When a parts washer is drained, sludge and cleaner drip through the shelf into a pull-out bin. Design the bin. Datum: cart centre, at the underside of the shelf's rails, y to the back, z up.

- Take 7 L with at least 40 mm to the brim, for carrying.
- It hangs on two runners, open towards each other: webs at x = ±131, lower lips reaching in to ±120 with their tops at z = -24.8, upper flanges reaching in to ±116 with undersides at z = -1.2.
- The runners end at y = ±198. A stop stands at y = 196.9.
- Each upper flange has a notch at y = -70 to -90, open as far out as x = ±127, and a like one at y = 70 to 90, so that a runner fits either side. Use the front one to stop the drawn bin before it falls; held level, the bin must come out.
- It passes over a tray wall whose top is at z = -217.
- Mildly alkaline cleaner, oil and grit, 5 to 40 °C.
- 4,000 a year.

PP stands up to alkaline cleaner, and injection moulding gives tub, rim and catches in one piece without seams. At 236 x 376 x 138 mm it holds about 10.6 L to the brim; 7 L stands 43 mm below it. Its floor passes 61 mm over the tray wall.

The rim turns out 12 mm and down 7 mm. At 260 mm wide it leaves 1 mm to each runner's web, and its lower edge slides on the lips. The turned-down edge also stiffens the long sides.

Two fins stand on the rim near the back, each with a tooth 14.6 mm high. Held level, the tooth clears the upper flange by 2 mm. When the drawn bin overhangs, its back tips up, the tooth enters the notch and stops the bin at 259 mm. The fin in front of the tooth is 3 mm lower and bears under the flange. At the rear notch, 99 mm out, the bin's middle is still 96 mm behind the runners' front ends, so its weight keeps the tooth down; if the front is pressed down and the tooth catches there, levelling the bin frees it.

The wall is an even 2 mm, so that it cools evenly. The sides have 6° of draft, and no feature undercuts the vertical pull, so the mould needs no slides.

The part in CadQuery (millimetres):

```python
"""Bin, about its own middle, y to the back. The top of the rim is z = 0.

With the bin shut, this origin lies at y = -3.1, z = -17.8 from the brief's datum.
"""

import cadquery as cq

GA18 = 1.21
BIN_W, BIN_L, BIN_H, BIN_WALL, BIN_DRAFT = 236, 376, 138, 2, 6
BIN_CORNER = 24
BIN_EDGE = 8
BIN_RIM = 12
BIN_LIP = 7
LIP_DRAFT = 10
RUNNER_H = 26
CATCH_L = 20
CATCH_DEPTH = 3
FIN_X, FIN_Y, FIN_L, FIN_TOOTH, FIN_PLAY = 123, 168, 32, 4, 2
SIDES = (-1, 1)


def bin_fin():  # as the bin overhangs, the tooth rises into the runner's notch; held level, the bin comes out
    top, tooth = RUNNER_H - 2 * GA18 - BIN_LIP - FIN_PLAY, CATCH_L - FIN_L / 2
    notches = (
        cq.Workplane("YZ")
        .polyline([(-FIN_L, top - CATCH_DEPTH), (tooth, top - CATCH_DEPTH), (tooth, top), (-FIN_L, top)])
        .close()
        .polyline([(tooth + FIN_TOOTH, top), (FIN_L, 0), (FIN_L, top)])
        .close()
        .extrude(BIN_WALL, both=True)
    )
    return cq.Workplane("XY").rect(BIN_WALL, FIN_L).extrude(top, taper=1).cut(notches)


def lip(inset):
    outline = (
        cq.Sketch()
        .rect(BIN_W + 2 * (BIN_RIM - inset), BIN_L + 2 * (BIN_RIM - inset))
        .vertices()
        .fillet(BIN_RIM - inset)
    )
    return (
        cq.Workplane("XY", origin=(0, 0, -BIN_LIP))
        .placeSketch(outline)
        .extrude(BIN_LIP - inset, taper=LIP_DRAFT)
    )


def body(inset):
    outline = cq.Sketch().rect(BIN_W - 2 * inset, BIN_L - 2 * inset).vertices().fillet(BIN_CORNER - inset)
    return (
        cq.Workplane(cq.Plane((0, 0, 0), (1, 0, 0), (0, 0, -1)))
        .placeSketch(outline)
        .extrude(BIN_H - inset, taper=BIN_DRAFT)
    )


tub = lip(0).cut(lip(BIN_WALL)).union(body(0)).cut(body(BIN_WALL))
for z, radius in ((-BIN_H, BIN_EDGE), (BIN_WALL - BIN_H, BIN_EDGE - BIN_WALL), (-BIN_WALL, 1.5), (0, BIN_WALL + 1.5)):
    level = cq.selectors.BoxSelector((-BIN_W, -BIN_L, z - 0.1), (BIN_W, BIN_L, z + 0.1), boundingbox=True)
    tub = tub.edges(level).fillet(radius)
for s in SIDES:
    tub = tub.union(bin_fin().translate((s * FIN_X, FIN_Y, 0)))

result = tub
```
